This is the rear half of the visible body of an indoor greeting robot: base skirt, two slim struts and the rim round its head. Datum in mm: floor z = 0, middle x = 0, rear is +y.

1. It meets the front half at y = 0, in a seam that bows back above z = 600 to y = 41 at z = 905.
2. It hangs on two 12 mm pins along x at z = 905, on the seam. The head tilts on the same pins. A lug on each side of it, 10 mm wide, 32 mm up the face from the pins and out to x = ±138.5, must meet this half when the head has tilted 18 degrees back from its middle position. The head's cables run up inside the rim and cross to the head close behind the pins. A 3.5 mm wake button points out through the rim at +x, on the seam at z = 876.
3. Screws along y join the halves at (x, z) = (±67, 490), (±49, 625), (±52, 744), (±136, 956) and (±84, 1008). No head may show.
4. A 14 mm square steel tube stands in each strut, its rear face at y = 11.
5. Steel standoffs, 4.2 mm across, rise 3 mm to the rear from tabs at (±60, 178, 111) and hold the skirt, which must be free to move 2 mm up and down.
6. It carries an emergency stop with a 16 mm neck at (-131, 122, 204), leaning 15 degrees back and 8 out, struck with 100 N, and a 20 mm snap-in switch at (133, 110, 222), facing back.
7. 2,000 a year.

A glossy shell a metre high with bosses, wells and a lip calls for injection moulding. I choose ABS, 3.4 mm thick in the struts and 2.5 in the rim. It draws along y, so the screw wells and the switch hole form in the mould.

The joining screws sit in wells with 2.5 mm floors, deep enough for caps. A rebate along the seam takes the front half's lip. Ribs 1.4 mm thick at z = 430, 560 and 670 bear on the tubes and steady the struts.

At the tail the standoffs pass 4.8 mm slots that allow 2.3 mm up and down. The floors there are 2.8 mm thick, so that a washer on a standoff 3 mm proud leaves 0.2 mm of play.

The stop button gets a hollow pod, 32 mm wide at its back and drafted by 4 degrees. Its 16.5 mm hole runs across the draw, so it is drilled afterwards.

The model, in FreeCAD:

```python
"""Rear frame."""

import math
import FreeCAD as App
import Part
from FreeCAD import Vector

WALL, SEAM_GAP = 3.4, 0.5
LEAN, BOW_Z, BOW_R = 10, 600, 800
SKIRT_Z, SKIRT_FALL = 96, 3
REAR_DEPTH = 1.05  # rear shell's depth against the front one's
TAIL_SHOULDER = [(0, 100, 213), (64, 100, 210), (164, 84, 202), (190, 98, 191)]  # its outer shoulder (x, z, depth) at the first stations, where the skirt's corners cover the tail wheels
LOOP = [
    ((0, 157), (0, 148, 150), (0, 100, 185), (0, 10)),
    ((44, 157), (44, 148, 148), (64, 100, 183), (84, 10)),
    ((84, 162), (86, 153, 138), (126, 102, 163), (166, 22)),
    ((105, 185), (109, 177, 119), (166, 128, 127), (202, 78)),
    ((107, 222), (112, 218, 100), (167, 190, 96), (199, 158)),
    ((98, 266), (103, 264, 83), (152, 252, 77), (178, 238)),
    ((87, 314), (91, 314, 68), (128, 312, 62), (148, 308)),
    ((72, 378), (76, 378, 51), (104, 378, 47), (119, 378)),
    ((56, 444), (59, 444, 37), (85, 444, 35), (97, 444)),
    ((41, 510), (44, 510, 28), (69, 510, 27), (77, 510)),
    ((33, 570), (36, 570, 23), (60, 570, 22), (66, 570)),
    ((31, 626), (34, 626, 21), (57, 626, 20), (63, 626)),
    ((33, 676), (36, 676, 20), (59, 676, 19), (65, 676)),
    ((37, 716), (40, 716, 19), (67, 716, 18), (73, 716)),
    ((38, 750), (41, 750, 18), (84, 750, 17), (90, 750)),
    ((31, 778), (34, 778, 17), (99, 778, 16), (105, 778)),
    ((22, 806), (25, 806, 16), (111, 806, 15), (117, 806)),
    ((14, 834), (17, 834, 15), (114, 834, 14), (120, 834)),
]
FACE = [(0, 790), (17, 786), (36, 771), (60, 763), (85, 770), (103, 794), (120, 828), (131, 866), (136, 904), (135, 940), (126, 968), (107, 989), (82, 1003), (56, 1011)]
RIM_W, RIM_WALL, RIM_REAR = 13, 2.5, 25
CROWN_X, CROWN_Z, CROWN_RISE, CROWN_T, CROWN_FOOT, CROWN_REAR = 67, 1047, 8, 4.2, 1011, 13
LIP_H, LIP_AT, LIP_PLAY, LIP_END, LIP_TOP = 2.2, 1.6, 0.2, 0.7, 735
RIB_Z, RIB_T = (430, 560, 670), 1.4
STRUT_SCREW_Z = (490, 625)
CHEEK_SCREW, RIM_SCREWS = (52, 744), (45, 50)  # (x, z), and stations along the rim
TAIL_SCREW, SKIRT_SCREW_Z = (60, 178), 111  # (x, y)
TAIL_SLOT_W = 4.8
SKIRT_FLOAT = 2.3
TAIL_STANDOFF, TAIL_PLAY, TAIL_WELL_D, TAIL_BOSS_D = 5, 0.2, 9.8, 13.2  # each tail screw clamps its washer on a steel standoff, and the shell slides under it
WELL_D = 6.2
WELL_BOSS_D = 10
WELL_FLOOR = 2.5
SCREW_HOLE_D = 3.2
SWITCH_AT, SWITCH_PAD_D, SWITCH_PANEL = (133, 110, 222), 33, 2
STOP_AT, STOP_LEAN = (-131, 122, 204), (15, 8)  # the stop button leans back and out, so that a blow of hand or foot meets the floor between the wheels
POD_W, POD_BACK, POD_FRONT, POD_L, POD_R, POD_DRAFT = 32, 17, 32, 55, 6, 4  # the pod that carries it: wide, behind and ahead of the button's axis, long, radius, draft
BUTTON_Z, BUTTON_HOLE_D = 876, 4.6
SHEET = 2
CHASSIS_SIDE = 162
TUBE = 14
TUBE_LEAN = 18
TUBE_Y = 4
TUBE_TOP_X = 49
TUBE_KNEE_Z = 175
TUBE_TOP_Z = 690
YOKE = [(41, 633), (41, 694), (108, 792), (130, 836), (140, 889), (140, 915)]  # middle line (x, z)
TILT_Z = 905
TILT_STOP = 18
LUG_WAY = (140, 30.6, 18)
PIVOT_COLLAR_D = 12
LEAD_WAY = (9, 18)
TAN_LEAN = math.tan(math.radians(LEAN))
TUBE_FOOT_X = CHASSIS_SIDE + TUBE / 2
TAIL_FLOOR = TAIL_STANDOFF - SHEET - TAIL_PLAY
YOKE_X = YOKE[-1][0] - SHEET / 2
X = Vector(1, 0, 0)
Y = Vector(0, 1, 0)
SIDES = (1, -1)


def line(p, q):
    return Part.LineSegment(p, q).toShape()


def arc(p, q, r):
    return Part.Arc(p, q, r).toShape()


def taper(places, d, length, draft=1.0):
    """A round boss or hole at each place, which widens along its length by the draft."""
    return [Part.makeCone(d / 2, d / 2 + length * math.tan(math.radians(draft)), length, at, way) for at, way in places]


def bore(places, d, length):
    return [Part.makeCylinder(d / 2, length, at, way) for at, way in places]


def oval(places, d, length, draft=0.6):
    """As taper, but drawn out up and down by the skirt's float."""
    slots = []
    for at in places:
        wires = []
        for deep in (0, length):
            r = d / 2 + deep * math.tan(math.radians(draft))
            p = [at + Vector(x, deep, z) for x, z in ((r, -SKIRT_FLOAT), (r, SKIRT_FLOAT), (0, SKIRT_FLOAT + r),
                                                      (-r, SKIRT_FLOAT), (-r, -SKIRT_FLOAT), (0, -SKIRT_FLOAT - r))]
            wires.append(Part.Wire([line(p[0], p[1]), arc(p[1], p[2], p[3]), line(p[3], p[4]), arc(p[4], p[5], p[0])]))
        slots.append(Part.makeLoft(wires, True, True) if draft else Part.Face(wires[0]).extrude(Y * length))
    return slots


def block(w, h, length, draft):
    """A block that runs back from the origin, w wide and h high there, and widens along its length by the draft."""
    x, z, grow = w / 2, h / 2, length * math.tan(math.radians(draft))
    return Part.makeWedge(-x, 0, -z, -z - grow, -x - grow, x, length, z, z + grow, x + grow)


def fair(points, steps):
    """The smooth curve that a row of control points pulls, at even steps."""
    ends = [[2 * a - b for a, b in zip(p, q)] for p, q in (points[:2], points[:-3:-1])]
    points, out = [ends[0], *points, ends[1]], []
    for k in range((len(points) - 3) * steps + 1):
        i = min(k // steps, len(points) - 4)
        t = k / steps - i
        pull = ((1 - t) ** 3, 3 * t**3 - 6 * t * t + 4, -3 * t**3 + 3 * t * t + 3 * t + 1, t**3)
        out.append([sum(w * v for w, v in zip(pull, column)) / 6 for column in zip(*points[i:i + 4])])
    return out


def seam(z):
    """How far behind the middle the seam lies at a height."""
    run = min(max(z - BOW_Z, 0), BOW_R * math.sin(math.radians(LEAN)))
    return BOW_R - math.sqrt(BOW_R**2 - run**2) + max(z - BOW_Z - run, 0) * TAN_LEAN


def tube_x(z):
    return max(TUBE_TOP_X, TUBE_FOOT_X - max(z - TUBE_KNEE_Z, 0) * math.tan(math.radians(TUBE_LEAN)))


def between(a, b, across, deep=None):
    return [p + (q - p) * t for p, q, t in zip(a, b, (across, deep or across, across))]


def skin(sections):
    wires = []
    for points in sections:
        points = [Vector(x, y + seam(z), z) for x, y, z in points]
        curve = Part.BSplineCurve()
        curve.interpolate(Points=points, Parameters=[float(k) for k in range(len(points))])
        wires.append(Part.Wire([curve.toShape(), line(points[-1], points[0])]))
    return Part.makeLoft(wires, True, False, False, 8)


def loop_points():
    net = []
    stations = [(a, b, c, d) for (a, b, _, d), c in zip(LOOP, TAIL_SHOULDER)] + LOOP[len(TAIL_SHOULDER):]
    for hand, rows in ((-1, stations[:0:-1]), (1, stations)):
        for row in rows:
            a, b, c, d = ([hand * p[0], sum(p[2:]) * (1 if p in TAIL_SHOULDER else REAR_DEPTH), p[1]] for p in row)
            crowned = [[x, y + 0.04 * math.dist(b, c), z] for x, y, z in (between(b, c, 1 / 3), between(b, c, 2 / 3))]
            past = 5 / abs(b[1])
            net.append([*between(a, b, -0.7 * past, -past), *between(a, b, 0.25, 0.35), *between(a, b, 0.6, 0.76), *b, *crowned[0], *crowned[1], *c,
                        *between(d, c, 0.45, 0.75), *between(d, c, 0.06, 0.35), *between(d, c, -0.17 * past, -past)])
    return [fair([row[k:k + 3] for k in range(0, len(row), 3)], 2) for row in fair(net, 2)]


def loop(inset=0.0):
    """Both struts and the deck between them as one body, behind the seam. With an inset, what lies that far under the skin."""
    grid, sections = loop_points(), []
    for i, row in enumerate(grid):
        before, after, points = grid[max(i - 1, 0)], grid[min(i + 1, len(grid) - 1)], []
        for j, p in enumerate(row):
            along = Vector(*after[j]) - Vector(*before[j])
            over = Vector(*row[min(j + 1, len(row) - 1)]) - Vector(*row[max(j - 1, 0)])
            q = Vector(*p) - along.cross(over).normalize() * inset
            points.append((q.x, q.y - inset * (j in (0, len(row) - 1)), q.z if 0 < i < len(grid) - 1 else p[2]))
        sections.append(points)
    return skin(sections)


def face_line(offset):
    """Stations of the rim's opening from the crown's left side round to its right, moved outward: x, z and the outward direction."""
    course, out = fair([(-x, z) for x, z in FACE[:0:-1]] + FACE, 8), []
    for k in range(0, len(course), 4):
        (x0, z0), (x1, z1) = course[max(k - 1, 0)], course[min(k + 1, len(course) - 1)]
        run = math.hypot(x1 - x0, z1 - z0)
        nx, nz = (z1 - z0) / run, (x0 - x1) / run
        out.append((course[k][0] + offset * nx, course[k][1] + offset * nz, nx, nz))
    return out


def rim(inset=0.0):
    """The rim's half round the face. Behind the chin it falls away, to let the head swing."""
    deep, sections = RIM_REAR - inset, []
    for x, z, nx, nz in face_line(0):
        fall = 1.0 + 2.5 * max(-nz, 0)
        a, d, r = inset, RIM_W - inset, 4 - inset
        polygon = [(a - 0.15 * fall, -3 - inset), (a + 0.3 * fall, 0.3 * deep), (a + fall * (1 - 2.5 * r / deep), deep - 2.5 * r), (a + fall * (1 - r / deep), deep - r), (a + fall + 0.2, deep),
                   (d - 1.2, deep), (d - 1 + r / deep, deep - r), (d - 1 + 2.5 * r / deep, deep - 2.5 * r), (d - 0.3, 0.3 * deep), (d + 0.15, -3 - inset)]
        sections.append([(x + nx * u, y, z + nz * u) for u, y in fair(polygon, 2)])
    return skin(sections)


def beyond_seam(side, start, low=0.0, top=1200, deep=300):
    """What lies on one side of the seam, from start on, between the skirt's edge (raised by low) and a top."""
    bow = BOW_Z + BOW_R * math.sin(math.radians(LEAN))
    at = lambda z: Vector(-400, seam(z) + side * start, z)
    corners = [at(top), Vector(-400, side * deep, top), Vector(-400, side * deep, SKIRT_Z + low - deep * math.tan(math.radians(SKIRT_FALL))), at(SKIRT_Z + low), at(BOW_Z)]
    edges = [line(p, q) for p, q in zip(corners, corners[1:])] + [arc(at(BOW_Z), at(BOW_Z + 50), at(min(bow, top)))]
    if top > bow:
        edges.append(line(at(bow), at(top)))
    return Part.Face(Part.Wire(edges)).extrude(X * 800)


def face_prism():
    points = [Vector(x, -100, z) for x, z, _, _ in face_line(RIM_W / 2 + 0.5)]
    curve = Part.BSplineCurve()
    curve.interpolate(points)
    return Part.Face(Part.Wire([curve.toShape(), line(points[-1], points[0])])).extrude(Y * 300)


def crown(levels, foot):
    """The step of the rim over the camera, through levels of (depth, growth)."""
    wires = []
    for deep, grow in levels:
        x, top = CROWN_X + grow, CROWN_Z + grow
        p = [Vector(u, seam(z) + deep, z) for u, z in ((-x, foot), (-x, top - CROWN_RISE), (0, top), (x, top - CROWN_RISE), (x, foot))]
        wires.append(Part.Wire([line(p[0], p[1]), arc(p[1], p[2], p[3]), line(p[3], p[4]), line(p[4], p[0])]))
    return Part.makeLoft(wires, True, True)


def frame_screws():
    """Where screws join the shells, right and left in turn: x, z, and y at the end of the rear boss. The first four pass through the stiffeners."""
    struts = [(tube_x(z), z, TUBE_Y + TUBE / 2) for z in STRUT_SCREW_Z]
    others = [(x, z, seam(z)) for x, z, *_ in (CHEEK_SCREW, *(face_line(RIM_W / 2)[k] for k in RIM_SCREWS))]
    return [(hand * x, z, y) for x, z, y in struts + others for hand in SIDES]


def button_place():
    """The wake button stands on the right yoke arm and points out through the rim."""
    (x0, z0), (x1, z1) = YOKE[3:5]
    out = Vector(z1 - z0, 0, x0 - x1).normalize()
    return Vector(x0 + (x1 - x0) * (BUTTON_Z - z0) / (z1 - z0), seam(BUTTON_Z), BUTTON_Z) + out * (SHEET / 2), out


def lug_way():
    """The slots in the rim's inner wall that the head's lugs run in. Their ends stop the tilt."""
    out, up, high = LUG_WAY
    end = HEAD * App.Placement(Vector(0, 0, 0), App.Rotation(X, -TILT_STOP))
    slots = block(2 * out, high, 30, -4)  # the mould's halves shut on each other here
    slots.translate(Vector(0, seam(TILT_Z + up) - 3, TILT_Z + up))
    return slots.common(Part.makeBox(400, 400, 200, Vector(-200, -200, SEAM_GAP / 2)).transformed(end.toMatrix()))


def lead_way():
    """The slots in the rear rim's inner wall, open at the seam, that the head's cables are laid in."""
    high, deep = LEAD_WAY
    at, wires = HEAD.multVec(Vector(0, 0, -deep)), []
    for run in (0, deep + 3):
        grow = run * math.tan(math.radians(4))
        x, z, r = YOKE_X + SHEET + grow, high / 2 + grow, 1 + grow
        k = r * (1 - math.sqrt(0.5))
        p = [at + Vector(u, -run, v) for u, v in ((r - x, -z), (x - r, -z), (x - k, k - z), (x, r - z), (x, z - r), (x - k, z - k),
                                                  (x - r, z), (r - x, z), (k - x, z - k), (-x, z - r), (-x, r - z), (k - x, k - z))]
        edges = []
        for i in (0, 3, 6, 9):
            edges += [line(p[i], p[i + 1]), arc(p[i + 1], p[i + 2], p[(i + 3) % 12])]
        wires.append(Part.Wire(edges))
    return Part.makeLoft(wires, True, True)


def switch_place(down=0.0, way=Y):
    return Vector(*SWITCH_AT) - Y * down, way


STOP = App.Placement(Vector(*STOP_AT), App.Rotation(X, -STOP_LEAN[0]) * App.Rotation(Y, -STOP_LEAN[1]))


def stop_pod(wall):
    """The pod behind the left strut or, with a wall, the room in it."""
    grow = (POD_BACK + POD_FRONT) * math.tan(math.radians(POD_DRAFT))
    x, low = POD_W / 2 - wall, wall - POD_L
    pod = Part.makeWedge(-x - grow, -POD_FRONT - wall, low - grow, low, -x,
                         x + grow, POD_BACK - wall, -wall, -wall, x)
    # the edges of the front and the bottom are buried
    edges = [e for e in pod.Edges if e.CenterOfMass.y > 1 - POD_FRONT and e.CenterOfMass.z > low + 1]
    return pod.makeFillet(POD_R - wall, edges).transformed(STOP.toMatrix())


def wells(rise=WELL_FLOOR):
    """The floors of the rear shell's screw wells."""
    return [(Vector(x, y + rise, z), Y) for x, z, y in frame_screws()]


def tail_wells(rise=TAIL_FLOOR):
    return [Vector(hand * TAIL_SCREW[0], TAIL_SCREW[1] + rise, SKIRT_SCREW_Z) for hand in SIDES]


def frame_half():
    """Skin, bosses and ribs of the rear shell."""
    deep, screws = RIM_REAR + 1, frame_screws()

    room = loop(WALL).cut(face_prism())
    room = room.cut(taper([(Vector(x, y - 8 * (z > TUBE_TOP_Z), z), Y) for x, z, y in screws[:6]], WELL_BOSS_D, 40, 0.6))
    for z in RIB_Z:  # ribs that bear on the stiffeners
        room = room.cut(block(300, RIB_T, 50, 0.6).translated(Vector(0, TUBE_Y + TUBE / 2, z)))
    room = room.cut(oval(tail_wells(0), TAIL_BOSS_D, 40))

    channel = rim(RIM_WALL).cut(crown([(-9, CROWN_T - 1), (deep + 3, CROWN_T)], CROWN_FOOT - 30))
    for k in RIM_SCREWS:  # cross walls for the screws
        x, z, nx, nz = face_line(RIM_W / 2)[k]
        for hand in SIDES:
            place = App.Placement(Vector(hand * x, seam(z) - 10, z), App.Rotation(X, Vector(hand * nx, 0, nz)))
            channel = channel.cut(block(2 * RIM_W, WELL_BOSS_D - 1.2, 45, 0.6).transformed(place.toMatrix()))

    shell = loop().cut(face_prism())
    shell = shell.fuse(rim()).removeSplitter()
    shell = shell.fuse(crown([(-4, CROWN_T + 0.1), (CROWN_REAR - 1, CROWN_T - 0.4), (CROWN_REAR, CROWN_T - 1.4)], CROWN_FOOT)).removeSplitter()
    shell = shell.cut(crown([(-8, -0.15), (deep + 3, 0.45)], CROWN_FOOT - 30))
    shell = shell.common(beyond_seam(1, SEAM_GAP / 2))
    # the rebate that takes the front shell's lip
    shell = shell.cut(loop(LIP_AT - LIP_PLAY).common(beyond_seam(-1, -LIP_H - LIP_END, -2, LIP_TOP + 1, 30)))
    shell = shell.fuse(taper([switch_place(way=-Y)], SWITCH_PAD_D, 24, 2)).removeSplitter()
    shell = shell.fuse(stop_pod(0)).removeSplitter()
    shell = shell.cut(room)
    shell = shell.cut(channel)
    # pads that keep the seam's width
    pads = [(Vector(x, y, z), Vector(0, 1, -TAN_LEAN)) for x, z, y in screws[4:]]
    shell = shell.fuse(bore(pads, SCREW_HOLE_D + 2 * 1.8, SEAM_GAP)).removeSplitter()
    shell = shell.cut(bore([(Vector(hand * (YOKE_X - 10), seam(TILT_Z), TILT_Z), X * hand) for hand in SIDES], PIVOT_COLLAR_D + 0.4, 10.5))
    shell = shell.cut(bore([button_place()], BUTTON_HOLE_D, 15))
    return shell.cut(lug_way())


def rear_moulding():
    frame = frame_half()
    frame = frame.cut(taper(wells(), WELL_D, 35, 0.6))
    frame = frame.cut(bore(wells(-1), SCREW_HOLE_D, WELL_FLOOR + 2))
    frame = frame.cut(oval(tail_wells(), TAIL_WELL_D, 35))
    frame = frame.cut(oval(tail_wells(-1), TAIL_SLOT_W, TAIL_FLOOR + 2, 0))
    frame = frame.cut(stop_pod(WALL))
    frame = frame.cut(taper([switch_place(SWITCH_PANEL, -Y)], SWITCH_PAD_D - 5, 26, 1))
    frame = frame.cut(bore([switch_place(SWITCH_PANEL + 1)], ROCKER_HOLE, SWITCH_PANEL + 2))
    return frame.cut(lead_way())


STOP_HOLE = 16.5
ROCKER_HOLE = 20
HEAD = App.Placement(Vector(0, seam(TILT_Z), TILT_Z), App.Rotation(X, 90 - LEAN))

frame = rear_moulding()
stop_hole = Part.makeCylinder(STOP_HOLE / 2, WALL + 2, Vector(0, 0, -WALL - 1))  # the next stock drill over the 16.2 of IEC 60947-5-1
frame = frame.cut(stop_hole.transformed(STOP.toMatrix()))

result = frame
Part.show(result)
```
